A 17 g motor sits in an open cradle and has to be kept pushed forward against its stop. This piece does that, and comes off by hand when the motor is changed.

Datum: a point on the motor's axis, x toward the motor's rear.

- Motor rear face at x 51.1; 15 mm across its flats, corners of 2 mm radius, a central boss 10 mm across and 2 mm long.
- Cradle: flat faces 8.7 mm either side of the axis, ending at x 38.5.
- One hook on each face, 5 mm wide, from x 31 to 33.4. Its nose overhangs 1.2 mm toward the front, with 1.4 mm of space beneath.
- On one flat side, solder tags stand 5.8 mm either side of the mid-plane at x 47.6. Stay between them.
- Forward push: at least 5 N in all.
- Needed: 100,000 a year.

The push has to survive moulding tolerances, so the piece itself is the spring: a U moulded in soft TPU that passes over the motor's rear and hooks on at both sides.

The legs are 1 mm thick and 9.5 mm wide, which leaves about 1 mm to each solder tag. They run straight from the cradle's faces to the motor's corners, so they lie taut.

Each eye is moulded 0.6 mm short of its hook. Over about 20 mm of leg that is 3% stretch. At 26 MPa stiffness and 9.5 mm² it would give 7 N, and less because the eyes also give. I expect about 9 N from both legs, to be tested.

The ends widen to 12 mm round the 5.6 mm eyes and are 1.3 mm thick, to slip into the 1.4 mm under the noses. A ring with a 10.1 mm bore fits round the motor's boss and stops the strap from sliding sideways.

The model, in CadQuery:

```python
"""Strap."""

from math import asin, atan2, hypot, radians, tan
import cadquery as cq

DRAFT = 1
BOX_H = 22.4
BOX_FRONT = 26
CRADLE_END = 38.5
CRADLE_FLAT = 8.7
HOOK_X = 31
HOOK_W = 5
STRAP_T, STRAP_W, RING_D, RING_T = 1, 9.5, 14, 1.6
EYE_FROM, EYE_TO, EYE_W, EYE_T = 28.8, 35.5, 12, 1.3
STRAP_PULL = 0.6  # each leg lies taut and is moulded this much short; at 7.5 N/mm the two hold the motor home with 9 N
SLIP = 0.1
MOTOR_FLATS = 15
MOTOR_L = 25
CAP_BOSS_D = 10
CAN_R = 0.9
CAP_R = 2
MOTOR_X = BOX_FRONT + (MOTOR_FLATS / 2 - CAN_R) * tan(radians(DRAFT))  # the can bears on the drafted front wall
MOTOR_END = MOTOR_X + MOTOR_L


def strap_section(grow):
    """The taut path from the cradle's flats over the end cap's corners, seen along y and grown by so much."""
    run, fall = MOTOR_END - CAP_R - CRADLE_END, CRADLE_FLAT - MOTOR_FLATS / 2 + CAP_R
    lean = atan2(fall, run) - asin(CAP_R / hypot(run, fall))
    flat, knee, end = CRADLE_FLAT + grow, CRADLE_END + grow * tan(lean / 2), MOTOR_END + grow
    upper = [(EYE_FROM, flat), (knee, flat), (end, flat - (end - knee) * tan(lean))]
    outline = [(x, -z) for x, z in upper] + upper[::-1]
    return cq.Sketch().polygon(outline + outline[:1]).vertices(">X").fillet(CAP_R + grow).reset()


strap = cq.Workplane("XZ").placeSketch(strap_section(STRAP_T)).extrude(STRAP_W / 2, both=True)
eye = (
    cq.Workplane("XY", origin=(EYE_FROM, 0, 0))
    .box(CRADLE_END - 0.5 - EYE_FROM, EYE_W, 2 * (CRADLE_FLAT + EYE_T), centered=(False, True, True))
    .edges("|Z")
    .fillet(0.8)
)
inside = cq.Workplane("XZ").placeSketch(strap_section(0)).extrude(EYE_W, both=True)
strap = strap.union(eye).cut(inside)

# eyes for the hooks
hook_eyes = cq.Workplane("XY", origin=(HOOK_X + STRAP_PULL, 0, 0)).box(
    EYE_TO - HOOK_X - STRAP_PULL, HOOK_W + 0.6, 2 * BOX_H, centered=(False, True, True)
)
strap = strap.cut(hook_eyes)

# a ring goes round the end cap's boss
cap_end = cq.Workplane("YZ", origin=(MOTOR_END, 0, 0))
ring = cap_end.circle(RING_D / 2).extrude(RING_T)
boss = cap_end.circle((CAP_BOSS_D + SLIP) / 2).extrude(RING_T)

result = strap.union(ring).cut(boss)
```
